- Keeps the two jaws of a pneumatic gripper centred. They slide in opposite directions, 7.5 mm each, and the disc must make them move equally.
- It lies in a round pocket, 21 mm across and 3 mm deep, in the floor of the jaws' guide. It must leave the jaws free to slide over it. When the gripper points down, only their undersides keep it in.
- It turns on a fixed 3 mm pin in the pocket's centre, which ends 1 mm below the floor.
- Each jaw has a cross slot, 3.1 mm wide, for a 3 mm drive pin. In them a pin's centre can come as near as 6 mm to the centre line. The slots reach 5.5 mm above the floor.
- Normally it carries only the difference in the jaws' friction. If one jaw sticks, 130 N.
- Greased. 150 a year.

Two drive pins on opposite sides of a pivot give equal and opposite motion. I put them 7.5 mm from the centre. The disc then swings 30° each way for the 7.5 mm stroke, and the pins drift sideways by only 1 mm, down to 6.5 mm from the centre line, still inside the slots. A larger radius would leave too little rim in this pocket; here it is 1.2 mm.

The disc is 20.4 mm across and 2.95 mm thick. It clears the pocket's wall by 0.3 mm and lies just below the floor. When the gripper points down, it drops by at most 0.2 mm and rests on the greased jaws with its own weight, 8 g with the pins; the pivot still reaches 1.8 mm into it. Only the centre hole guides it, reamed 0.03 mm over the pivot.

The drive pins press into holes 0.02 mm under size. If a jaw sticks, 130 N acts about 4 mm from the disc's middle and presses on the hole's edges with 130 / (3 × 2.95) + 6 × 130 × 4 / (3 × 2.95²) = 134 MPa. C45 bears that with a good margin.

It is turned from bar, reamed in a jig and blackened, which hardly changes the fits.

The part in FreeCAD (millimetres):

```python
"""Centring disc. z = 0 is the pocket's bottom, 3 mm below the guide's floor."""

import math
import FreeCAD as App
import Part
from FreeCAD import Vector

CENTRE = [(0, 0)]


def ring(pcd, count, first=0):
    angles = [math.radians(first + 360 * k / count) for k in range(count)]
    return [(pcd / 2 * math.cos(a), pcd / 2 * math.sin(a)) for a in angles]


LEAD = 0.5  # chamfer on the disc's outer edges
SPIGOT_PLAY = 0.03
DOWEL_PRESS = 0.02
GUIDE_PLAY = 0.05
DISC, DISC_PIN, DISC_PIN_R, DISC_PLAY = (21, 3), (3, 8), 7.5, 0.3  # keeps the jaws centred; it turns on a pin, clear of its pocket's wall


def holes(top, points, d, depth):
    """Flat-ended holes that go down from the height top."""
    return [Part.makeCylinder(d / 2, depth, Vector(x, y, top - depth)) for x, y in points]


disc = Part.makeCylinder(DISC[0] / 2 - DISC_PLAY, DISC[1] - GUIDE_PLAY)
disc = disc.makeChamfer(LEAD, [e for e in disc.Edges if isinstance(e.Curve, Part.Circle)])
disc = disc.cut(holes(DISC[1], ring(2 * DISC_PIN_R, 2), DISC_PIN[0] - DOWEL_PRESS, DISC[1]))
disc = disc.cut(holes(DISC[1], CENTRE, DISC_PIN[0] + SPIGOT_PLAY, DISC[1]))

result = disc
Part.show(result)
```
